Close the open front of a microscope body, 166 wide and 182 mm high with 5 mm corner radii. Positions count from the middle of its lower edge. The rim has M3 threads 77.5 mm to either side, 68 and 173 mm up.

Two light tubes pass through the front, 33 mm up. They slide sideways, each between 9 and 30 mm from the middle, on its own side. They are 12 mm across where they pass, and widen to 17.5 mm from 4 mm in front of the rim. They are screwed in from the front once the cover is on. A filter's shaft also comes through, 61 mm left and 80 mm up; its journal is 4.96 mm across and needs its front bearing here. The load is light finger turning. The face is in the operator's view and is wiped with alcohol. We build 30 a year.

Because the tubes widen 4 mm in front of the rim, the cover can be 3 mm thick and still leave them 1 mm to slide. It is milled from 6061 plate and painted white. Milling suits it better than plain cutting: the 5 mm hole is a bearing for the filter's shaft, with 0.04 mm of play, and the front edge is rounded to 1.5 mm where hands pass. The hole must be masked for painting: a coat of 0.02 mm on its wall would already take up the play.

One slot serves both tubes. It is 75 long and 15 mm high, which leaves 1.5 mm around a tube at the outer ends of its travel and above and below it. The tubes' wide part is higher than the slot by 1.25 mm each way, so it hides the gap there. It doesn't close the slot: the two wide parts cover 35 mm of its length at most, and the other 40 mm or more stays open to room light and to drips. The face should therefore be wiped with a damp cloth, and never sprayed.

The outline follows the body, with the same corners. Four 3.4 mm holes at the sides take the screws.

The part in CadQuery (millimetres):

```python
"""Scope cover."""

import cadquery as cq


def both(size):
    return (-size, size)


def grid(us, vs):
    return [(u, v) for u in us for v in vs]


CLEARANCE = {3: 3.4, 4: 4.5, 5: 5.5, 6: 6.6, 8: 9}
SCOPE_H = 182
SCOPE_HALF = 83
SCOPE_COVER_T = 3
SCOPE_COVER_SCREWS = grid(both(77.5), (68, 173))
OBJECTIVE_RANGE = (9, 30)
PORT_H = 33
FILTER_AT = (-61, 80)

result = (
    cq.Workplane("XZ")
    .box(2 * SCOPE_HALF, SCOPE_H, SCOPE_COVER_T, centered=(True, False, False))
    .edges("|Y")
    .fillet(5)
    .faces("<Y")
    .edges()
    .fillet(1.5)
    .copyWorkplane(cq.Workplane("XZ", origin=(0, -SCOPE_COVER_T, 0)))
    .pushPoints([(0, PORT_H)])
    .slot2D(2 * OBJECTIVE_RANGE[1] + 15, 15)
    .cutThruAll()
    .pushPoints(SCOPE_COVER_SCREWS)
    .hole(CLEARANCE[3])
    .pushPoints([FILTER_AT])
    .hole(5)
)
```
